We need 200,000 handles a year for an indoor breaker. The handle rocks a steel yoke that may be live, and no finger may reach the yoke in any position. Sizes are in mm from the pivot axis and the handle's mid-plane x 0.

- Yoke: flat plate, top 28.3 above the pivot, 1.2 thick, 8.8 long in the direction of swing, with a 2.6 hole at its centre. Spring loops of 1.2 wire pass over it at x ±5.05.
- Front cover: hollow of radius 34, x −10.4 to 10.3. Its window is 15.2 wide and, at that radius, runs from 22° on the load side to 33° on the line side.
- Swing: 25.7° toward the line (on), 15.4° toward the load (reset). At reset the window's edge stops the grip 37.7 from the pivot.
- Room: 60.5 above the pivot.

The grip must stand a 100 N push at its end.

A curved skirt under the window keeps fingers off the yoke. It spans 50.5° each way. At on, 50.5 − 25.7 = 24.8° remains on the load side, where the window needs 22°. At reset, 35.1° remains where it needs 33°. The skirt is 19.8 mm wide, so it also laps the window by 2.3 mm at each side.

Two ribs 8.9 mm apart straddle the yoke's plate and carry the push. A narrow block between the spring loops rests on the plate, and its peg enters the hole. The skirt has only 0.3 mm of lift under the cover, so the 1.8 mm peg cannot come out.

The grip is 12.8 × 6.4 mm at its root and ends 50.5 mm from the pivot. At the reset stop, 100 N × 12.8 mm on about 75 mm³ gives 17 MPa, which is low for glass-filled PA6. Two cores leave outer walls near 1.9 mm for injection moulding.

The part in FreeCAD (millimetres):

```python
"""Handle. About the yoke's pivot."""

import FreeCAD as App
import Part
from FreeCAD import Vector
from math import cos, radians, sin, tan

DRAFT = 0.5
WINDOW_X = 7.6
HOOK = Vector(0, 0, 28.3)
STEEL_T = 1.2
YOKE_TOP = (-4.4, 4.4)
SKIRT_R, SKIRT_X, SKIRT_T, SKIRT_ARC, GRIP_R, GRIP_W = 33.7, 9.9, 1.8, 50.5, 50.5, 12.4
HANDLE_PEG_D = 2.6
X_AXIS, Z_AXIS = Vector(1, 0, 0), Vector(0, 0, 1)


def polar(length, angle):
    """A point in the side view (y, z)."""
    return Vector(0, length * cos(radians(angle)), length * sin(radians(angle)))


def outline(xs, us, h, radius=0):
    """A rectangle at height h, its corners rounded if there is a radius."""
    (x0, x1), (u0, u1) = xs, us
    if not radius:
        return Part.makePolygon([Vector(x0, u0, h), Vector(x1, u0, h), Vector(x1, u1, h), Vector(x0, u1, h), Vector(x0, u0, h)])
    centres = (
        (x1 - radius, u1 - radius),
        (x0 + radius, u1 - radius),
        (x0 + radius, u0 + radius),
        (x1 - radius, u0 + radius),
    )
    arcs = [Part.makeCircle(radius, Vector(x, u, h), Z_AXIS, 90 * i, 90 * (i + 1)) for i, (x, u) in enumerate(centres)]
    edges = []
    for arc, following in zip(arcs, arcs[1:] + arcs[:1]):
        edges += [arc, Part.makeLine(arc.Vertexes[-1].Point, following.Vertexes[0].Point)]
    return Part.Wire(edges)


def block(xs, us, h0, h1, radius=0, taper=DRAFT):
    """A rectangle, extruded from h0 and narrowing toward h1."""
    inset = abs(h1 - h0) * tan(radians(taper))
    start = outline(xs, us, h0, radius)
    end = outline(
        (xs[0] + inset, xs[1] - inset),
        (us[0] + inset, us[1] - inset),
        h1,
        radius - inset if radius else 0,
    )
    return Part.makeLoft([start, end], True, True)


def post(d, h0, h1, taper=DRAFT):
    """A round post, from h0 down to h1 and narrowing toward h1."""
    height = h0 - h1
    return Part.makeCone(d / 2, d / 2 - height * tan(radians(taper)), height, Vector(0, 0, h0), Vector(0, 0, -1))


def about(middle, half):
    return middle - half, middle + half


top, (rear, front) = HOOK.z, YOKE_TOP

grip = block(about(0, (GRIP_W + 0.4) / 2), about(0, 3.2), SKIRT_R - 1, GRIP_R, 1.4, 1.2)
grip = grip.makeFillet(1, [e for e in grip.Edges if e.CenterOfMass.z > GRIP_R - 0.01])

inner_r = SKIRT_R - SKIRT_T
low, high = 90 - SKIRT_ARC, 90 + SKIRT_ARC
profile = Part.Wire([
    Part.Arc(polar(SKIRT_R, low), polar(SKIRT_R, 90), polar(SKIRT_R, high)).toShape(),
    Part.makeLine(polar(SKIRT_R, high), polar(inner_r, high)),
    Part.Arc(polar(inner_r, high), polar(inner_r, 90), polar(inner_r, low)).toShape(),
    Part.makeLine(polar(inner_r, low), polar(SKIRT_R, low)),
])
profile.translate(Vector(-SKIRT_X, 0, 0))
part = Part.Face(profile).extrude(Vector(2 * SKIRT_X, 0, 0))

part = part.fuse(grip)
for u in (rear - 0.95, front + 0.95):  # ribs astride the live yoke, which lies 8 mm of air from the window
    part = part.fuse(block(about(0, 5), about(u, 0.9), SKIRT_R - SKIRT_T, top - STEEL_T - 0.4))
part = part.fuse(block(about(0, 1.4), (rear - 0.5, front + 0.5), SKIRT_R - SKIRT_T + 0.3, top))
part = part.fuse(post(HANDLE_PEG_D - 0.2, top, top - 1.8))
for x in (-3.1, 3.1):  # cored
    part = part.cut(block(about(x, 1.5), about(0, 1.3), top, GRIP_R - 2.5, 0.5))

# line on the skirt
line = Part.makeBox(2 * SKIRT_X, 0.3, 0.3, Vector(-SKIRT_X, -0.15, -0.15))
line.rotate(Vector(0, 0, 0), X_AXIS, 45)
line.translate(polar(SKIRT_R, 106.5))
part = part.cut(line)

# index beside the grip
index = Part.makeBox(WINDOW_X - 0.4 - 5.4, 3.2, 1, Vector(5.4, -1.6, SKIRT_R - 0.35 - 0.5))
index.rotate(Vector(0, 0, 0), X_AXIS, 7.5)
part = part.fuse(index)

result = part.removeSplitter()
Part.show(result)
```
